Please design the pin on which a robot's wheel arm rocks, 2° each way, all day and without grease.

Measured inward from the outer support's outside face:
- outer support, 20 mm H7 bore: 0 to 9.5
- dry-running bush, 20 mm bore: 10 to 31.5
- second bush: 51.5 to 73
- inner support, same bore: 73.5 to 83.1

At least 5 mm is free beyond the inner support. The outer bush carries 2.1 kN and the inner one 2.9 kN. The pin goes in from outside, by hand, after the arm has been lowered between the supports. A 4.8 mm plate lies on the outer support and stops the pin from sliding or turning; an M8 × 20 screw ties it to the pin's end. The hall is dry. Yearly need: 400.

Dry bushes want a hard, smooth partner, so the pin is cut from hardened ground shaft. It is turned at both ends and finished to 19.96 mm, which lets it slide through both reamed supports by hand.

Strength leaves room. The inner support takes about 2.7 kN, 16 mm from the middle of its bush: 43 N m on 781 mm³ gives 55 MPa. Pressure in that bush is 2,900 / (20 × 21.5) = 6.7 MPa.

The pin is 84 mm long. With its outer end flush, so that the locking plate lies flat, it fills the inner support and shows 0.9 mm beyond. A 1 mm chamfer at each end leads it through bores and bushes without scraping their lining.

The outer end has an M8 thread 18 mm deep. The screw enters about 15 mm after passing the plate, so it clamps before it bottoms. The same thread takes a longer screw to pull the pin out.

CAD program (FreeCAD, mm):

```python
"""Pivot pin."""

import FreeCAD as App
import Part
from FreeCAD import Vector

PITCH = {3: 0.5, 4: 0.7, 5: 0.8, 6: 1, 8: 1.25, 10: 1.5}
PIN_D = 20
PIN_L = 84
PIN_TAP = 18
PIN_FIT = PIN_D - 0.04  # f7


def tapped(body, d, deep):
    """A blind thread below the origin, with the tap drill three pitches deeper."""
    drill_deep = deep + 3 * PITCH[d]
    thread = Part.makeCylinder(d / 2, deep, Vector(0, 0, -deep))
    drill = Part.makeCylinder(round(d - PITCH[d], 1) / 2, drill_deep, Vector(0, 0, -drill_deep))
    return body.cut(thread).cut(drill)


pin = Part.makeCylinder(PIN_FIT / 2, PIN_L, Vector(0, 0, -PIN_L))
pin = pin.makeChamfer(1, [e for e in pin.Edges if isinstance(e.Curve, Part.Circle)])
pin = tapped(pin, 8, PIN_TAP)

result = pin
Part.show(result)
```
